A fixed support is needed behind the moving nose of a transport robot. Coordinates: x from the middle, z from the floor, forward −y.

- Below: a floor plate with its upper face at z 45, ending at y −281.5, with screws at (±100, −269). At a threshold it pushes up with about 580 N.
- Above: a top plate with its underside at z 268, and M4 screws from above at x ±55 and ±145, y −255.
- The nose slides 2.5 mm on four 8 mm bosses at x ±120, z 125 and 215. Four more 8 mm bosses, at x ±120, z 78 and 250, pass through without guiding. It stops against this part with 150 N.
- Two M12 switches at x ±180, z 167.5.
- A light board with screws at x ±56 and ±165, z 160, and a plug at z 167.5.
- An infrared receiver at z 261.5, whose plug passes a 9 by 16 mm slot.
- 600 a year.

All these parts meet in one upright plane, so a single bent sheet can locate them together. It is DC01 steel, 2 mm thick, zinc plated.

The top edge turns back as a flange under the top plate. At the bottom, two feet 24 mm wide stand on the floor plate, which reaches under the wall, so the threshold's push enters only 3 mm behind the wall's middle: 290 × 3 / 16 = 54 MPa of bending in each foot. Flange and feet take clinch nuts, because nobody can hold a loose nut there once the robot is closed.

Only the four middle bosses guide the nose, in 8.7 mm holes. The other four have 11 mm holes, since eight close fits would jam with the scatter of two mouldings.

The wall is 380 mm wide and gives the nose a broad stop. Switches, light board and receiver have their own holes in the same laser cut. The edges are brushed to a 0.3 mm break before bending.

The model, in build123d:

```python
"""Nose plate."""

import math
from build123d import *

SIDES = (1, -1)
FAR = 700  # longer than any piece


def paired(*points):
    """Each point and its mirror image in x."""
    return [(s * x, *rest) for x, *rest in points for s in SIDES]


def corners(w, h, x=0, y=0):
    return [(x + s * w / 2, y + end * h / 2) for end in (-1, 1) for s in SIDES]


STRAP_X = 120
CAP_BOSS_WAY = 11
BUMPER_SWITCH_X, BUMPER_SWITCH_D = 180, 12
STRIP_Z = 167.5
EYE_Z = 261.5
BOSS_D = 8
CAP_BOSS_Z, PANEL_BOSS_Z = (78, 250), (125, 215)  # the panel's bosses guide the nose
FRONT_BOSSES, PANEL_BOSSES = (paired(*[(STRAP_X, z) for z in heights]) for heights in (CAP_BOSS_Z, PANEL_BOSS_Z))
PLATE_T = 2
FLOOR_Z = 45
FOOT_X, FOOT_Y, FOOT_SCREW = (88, 112), 262, (100, 269)
TOP_Z = 273
TOP_T = 5
FRAME_TOP = TOP_Z - TOP_T
BAY_TOP = 137
END_Y = 281.5
END_HALF_W = 190
END_FLANGE = 243
NOSE_WING = 68
END_SCREWS = paired((55, -255), (145, -255))
STANDOFF_HOLE = 4.2
LIGHT_HOLES = paired((56, -7.5), (165, -7.5))
LIGHT_POSTS = [(x, STRIP_Z + z) for x, z in LIGHT_HOLES]
EYE_PITCH, EYE_DROP = 20, 6
LEAD_SLOT, LEAD_SLOT_DROP = (16, 9), 4  # an infrared eye's plug passes through it
CLEAR = {3: 3.4, 4: 4.5, 5: 5.5, 6: 6.6, 8: 9}  # clearance holes
CLINCH = {3: (4.2, 6.3, 1.5), 4: (5.4, 7.9, 2), 5: (6.4, 8.7, 2), 6: (8.7, 11, 4)}  # self-clinching nuts: hole, body, height
EDGE_BREAK = 0.3  # on the cut edges that a hand meets, where a piece is too large to tumble: plate is chamfered, sheet is brushed before it is bent
UP = (0, 0, 1)
AHEAD = (0, -1, 0)


def facing(way, *points):
    """Places at the points, their z along `way`."""
    return [Plane(p, z_dir=way).location for p in points]


def level(points, z):
    return [(x, y, z) for x, y in points]


def upright(points, y):
    return [(x, y, z) for x, z in points]


def holes(points, d, depth, way=UP):
    with Locations(*facing(way, *points)):
        Hole(d / 2, depth)


def round_off(points, r):
    """Fillets the corners of the open sketch that lie at the points."""
    sketch = BuildSketch._get_context()
    fillet([v for v in sketch.vertices() if any(math.dist((v.X, v.Y), p) < 0.01 for p in points)], r)


def break_edges(sheet, t, size):
    """Breaks the cut edges on both faces of a sheet t thick, but for its round holes; size 0 leaves them as cut."""
    if size:
        normals = {}
        for face in sheet.faces():
            for edge in face.edges():
                normals.setdefault(edge, []).append(face.normal_at(edge @ 0.5))
        chamfer([e for e, n in normals.items() if not e.is_closed and abs(e.length - t) > 0.01 and n[0].get_angle(n[-1]) > 60], size)


def bent(t, *middle):
    """The section of a sheet t thick along its middle line, with bends of inside radius t."""
    line = [Vector(p) for p in middle]
    normals = [Vector(0, 0, 1).cross(b - a).normalized() for a, b in zip(line, line[1:])]
    mitres = [normals[0], *[(a + b) / (1 + a.dot(b)) for a, b in zip(normals, normals[1:])], normals[-1]]
    sides = {s: [tuple(p + m * s * t / 2)[:2] for p, m in zip(line, mitres)] for s in SIDES}
    with BuildSketch() as section:
        Polygon(*sides[-1], *sides[1][::-1], align=None)
        for k, (a, b) in enumerate(zip(normals, normals[1:]), 1):
            inside = 1 if a.cross(b).Z > 0 else -1
            round_off([sides[inside][k]], t)
            round_off([sides[-inside][k]], 2 * t)
    return section.sketch


def oval(length, height):
    with BuildSketch() as outline:
        SlotOverall(length, height) if length > height else Circle(height / 2)
    return outline.sketch


FOOT_SCREWS = corners(2 * FOOT_SCREW[0], 2 * FOOT_SCREW[1])


def eye_screws(z):
    return paired((EYE_PITCH / 2, z - EYE_DROP))


def lead_slot(z):
    """The slot in an end plate behind the eye at height z."""
    extrude(Plane.XZ.offset(END_Y) * Pos(0, z - EYE_DROP - LEAD_SLOT_DROP) * Rot(0, 0, 90) * oval(*LEAD_SLOT), -PLATE_T, mode=Mode.SUBTRACT)


def end_plate(wing):
    """The portal that carries an end cap: feet on the floor plate, a flange under the top plate."""
    t, wall = PLATE_T, PLATE_T / 2 - END_Y
    half = [(FOOT_X[0], BAY_TOP), (FOOT_X[0], 0), (FOOT_X[1], 0), (FOOT_X[1], wing), (END_HALF_W, wing), (END_HALF_W, FRAME_TOP + t)]
    with BuildPart() as plate:
        extrude(Plane.YZ * bent(t, (-FOOT_Y, FLOOR_Z + t / 2), (wall, FLOOR_Z + t / 2), (wall, FRAME_TOP - t / 2), (-END_FLANGE, FRAME_TOP - t / 2)), END_HALF_W + t, both=True)
        with BuildSketch(Plane.XZ):
            Polygon(*half, *[(-x, z) for x, z in half[::-1]], align=None)
            round_off(paired(half[0]), 2)
            round_off(paired(*half[3:5]), 6)
        extrude(amount=FAR, mode=Mode.INTERSECT)
        holes(level(END_SCREWS, FRAME_TOP) + level(FOOT_SCREWS[:2], FLOOR_Z), CLINCH[4][0], t)
    return plate.part


BUMPER_SWITCHES = paired((BUMPER_SWITCH_X, STRIP_Z))
edge_break = EDGE_BREAK

with BuildPart() as plate:
    add(end_plate(NOSE_WING))
    with BuildSketch(Plane.XZ.offset(END_Y)):
        with Locations(*paired((54, 211))):
            RectangleRounded(88, 50, 10)
        with Locations((0, STRIP_Z)):
            RectangleRounded(24, 16, 3)  # for the light board's plug
    extrude(amount=-PLATE_T, mode=Mode.SUBTRACT)
    lead_slot(EYE_Z)
    for d, points in ((CAP_BOSS_WAY, FRONT_BOSSES), (BOSS_D + 0.7, PANEL_BOSSES), (BUMPER_SWITCH_D + 0.2, BUMPER_SWITCHES), (CLEAR[3], eye_screws(EYE_Z)), (STANDOFF_HOLE, LIGHT_POSTS)):
        holes(upright(points, -END_Y), d, PLATE_T, AHEAD)
    break_edges(plate, PLATE_T, edge_break)

result = plate.part
```
